Each suction cup on our glass lifter sits on a 19.8 mm steel stem that slides 10 mm, so that four cups can settle on one pane. I need the guide for that stem.

It goes through an upright of 50 mm square tube with a 3 mm wall, in 30 mm holes in both walls. In front, a coil spring of 29.5 mm outside diameter pushes on the guide's end, and a 23 mm step on the stem stops there. Behind, a 32 mm cap on the stem stops against the other end. The glass face is 98 mm ahead of the upright's middle.

With half the cups lost, one stem carries 1,960 N across its axis. Rain and dust are normal. 600 a year.

The side load acts well ahead of the guide, so length matters most: a short guide would let the stem cock and jam. At 56 mm it is 2.8 times the stem's diameter. The glass is 98 - 28 = 70 mm from the front end, so that end presses with 1,960 x (70 + 56) / 56 = 4.4 kN.

The same length stands 3 mm out of the tube on each side, which gives a weld fillet a shoulder at both walls and ties them together. S355 bar welds to the upright without trouble and is turned in one setting.

The outside is 29.9 mm, to slip into the holes. It also leaves a full ring for the spring, the step and the cap to bear on. The bore is 20 mm: 0.2 mm of play lets the stem move with some grit on it. Turning alone wouldn't keep that play: the welds draw the bore in near both ends, easily by 0.1 mm, so it is reamed to 20 mm again after welding. Bare S355 also rusts in the rain and would bind the stem, so the bore is greased when the stem goes in, and again at each service. The edges are broken by 0.5 mm.

The model, in FreeCAD:

```python
"""Cup bush."""

import FreeCAD as App
import Part
from FreeCAD import Vector

LEAD_IN = 0.5
STEM_D = 20  # the bore, reamed to this again after welding, then greased
CUP_BUSH_D = 30
CUP_BUSH_LONG = 56


def turn(*profile):
    """Revolves the half section (r, z) about z."""
    points = [Vector(r, 0, z) for r, z in profile]
    face = Part.Face(Part.makePolygon(points + points[:1]))
    return face.revolve(Vector(0, 0, 0), Vector(0, 0, 1), 360)


def ring(inside, outside, low, high, edge=LEAD_IN):
    """The half section of a sleeve with broken edges."""
    r0, r1 = inside / 2, outside / 2
    inner = [(r0 + edge, high), (r0, high - edge), (r0, low + edge), (r0 + edge, low)]
    return [(r1 - edge, low), (r1, low + edge), (r1, high - edge), (r1 - edge, high), *inner]


result = turn(*ring(STEM_D, CUP_BUSH_D - 0.1, -CUP_BUSH_LONG / 2, CUP_BUSH_LONG / 2))
Part.show(result)
```
